This part brings fuel into a model engine's intake and forms the seat of its mixture needle. Distances are along it from the intake's axis; millimetres.

- Intake: 6.6 throat between two boss faces at ±6.7, with 4.1 holes through both.
- On the needle side, a 0.4 leaf spring, 0.9 lock washer and 3 thick nut clamp it, at up to 1 N·m.
- Needle: 1.95 diameter, tapering by 4° a side to a 1.05 tip. Its thimble runs on M4 × 0.5, tapped 6.8 deep, with its mouth at 12.6 when shut and up to 2 further out.
- Fuel tube: 3/32 in bore, silicone, on the other side.
- Fuel must leave on the downstream side, and the user must be able to see that it does.
- Leave at least 11 mm² of the throat open to air.
- 20,000 a year.

Bores, threads and a hexagon on one axis make this a turned part, from C360 brass hexagon bar.

A plain 4 mm bar would leave 9.5 mm² of throat, so the middle is waisted to 3.6 mm and leaves 11.7 mm². A 2 mm bore guides the needle and steps down to 1.4 mm just before the 1 mm jet; that edge is the seat. One turn changes the needle's diameter there by only 0.07 mm, which makes for fine setting.

The 6 mm hexagon lies on one boss and takes a spanner while the nut is tightened. A small drilled mark on it, opposite the jet, must face the intake's mouth. At 1 N·m the nut pulls with 1.25 kN, about 210 MPa in the thread's root section.

The bar ends at 17.5 mm, so the thimble holds on 4.9 mm of thread when shut and 2.9 mm when fully out. The nipple has a 3.4 mm barb.

The part in FreeCAD (millimetres):

```python
"""Spraybar. The hexagon lies flat on the intake's boss, and holds the jet downstream while the nut is tightened."""

import math
import FreeCAD as App
import Part
from FreeCAD import Vector

NEEDLE_THREAD = (4, 0.5)
SPRAYBAR_SPAN = 13.4
NIPPLE_END, NIPPLE_D, BARB_D, BARB_L, BARB_TIP_D = -14, 3, 3.4, 2, 2.6  # for 3/32 in silicone fuel tube
BAR_END = 17.5
BAR_CHAMFER = 0.4
WAIST_D = 3.6
WAIST_L = 5.6
WAIST_RAMP = 0.6
BAR_FLATS = 6
BAR_HEAD_T = 2
MARK_D, MARK_DEPTH = 1, 0.2  # on the hexagon, opposite the jet: it is set to face the intake's mouth
FEED_D, VALVE_SEAT, NEEDLE_BORE, JET_D = 1.4, -0.9, 2, 1


def lean(depth, angle):
    return depth * math.tan(math.radians(angle))


def turned(points):
    profile = Part.makePolygon([Vector(r, 0, z) for r, z in points + points[:1]])
    return Part.Face(profile).revolve(Vector(0, 0, 0), Vector(0, 0, 1), 360)


def drilled(d, depth):
    """A blind hole from z = 0 down, with the drill's 118 degree point."""
    return turned([(0, 0), (0, -depth - lean(d / 2, 31)), (d / 2, -depth), (d / 2, 0)])


def spraybar_outline():
    """(diameter, z) of the turned lengths on each side of the hexagon, from the nipple's end."""
    d, face = NEEDLE_THREAD[0], -SPRAYBAR_SPAN / 2
    nipple = [(BARB_TIP_D, NIPPLE_END), (BARB_D, NIPPLE_END + BARB_L), (NIPPLE_D, NIPPLE_END + BARB_L), (NIPPLE_D, face - BAR_HEAD_T)]
    waist = [(d, -WAIST_L / 2 - WAIST_RAMP), (WAIST_D, -WAIST_L / 2), (WAIST_D, WAIST_L / 2), (d, WAIST_L / 2 + WAIST_RAMP)]
    return nipple, [(d, face), *waist, (d, BAR_END - BAR_CHAMFER), (d - 2 * BAR_CHAMFER, BAR_END)]


nipple, shank = spraybar_outline()
bar = turned([(0, BAR_END), (0, NIPPLE_END), *[(d / 2, z) for d, z in nipple + shank]])

corner_r = BAR_FLATS / 2 / math.cos(math.radians(30))
corners = [
    Vector(corner_r * math.cos(math.radians(a)), corner_r * math.sin(math.radians(a)), -SPRAYBAR_SPAN / 2)
    for a in range(30, 390, 60)
]
hexagon = Part.Face(Part.makePolygon(corners + corners[:1])).extrude(Vector(0, 0, -BAR_HEAD_T))
feed = Part.makeCylinder(FEED_D / 2, BAR_END - NIPPLE_END, Vector(0, 0, NIPPLE_END))
bar = bar.fuse(hexagon).removeSplitter().cut(feed)

needle_bore = drilled(NEEDLE_BORE, BAR_END - VALVE_SEAT - lean((NEEDLE_BORE - FEED_D) / 2, 31)).translated(Vector(0, 0, BAR_END))
jet = Part.makeCylinder(JET_D / 2, WAIST_D, Vector(0, 0, 0), Vector(1, 0, 0))
mark = (
    drilled(MARK_D, MARK_DEPTH)
    .rotated(Vector(0, 0, 0), Vector(0, 1, 0), -90)
    .translated(Vector(-BAR_FLATS / 2, 0, -(SPRAYBAR_SPAN + BAR_HEAD_T) / 2))
)

result = bar.cut(needle_bore).cut(jet).cut(mark).removeSplitter()
Part.show(result)
```
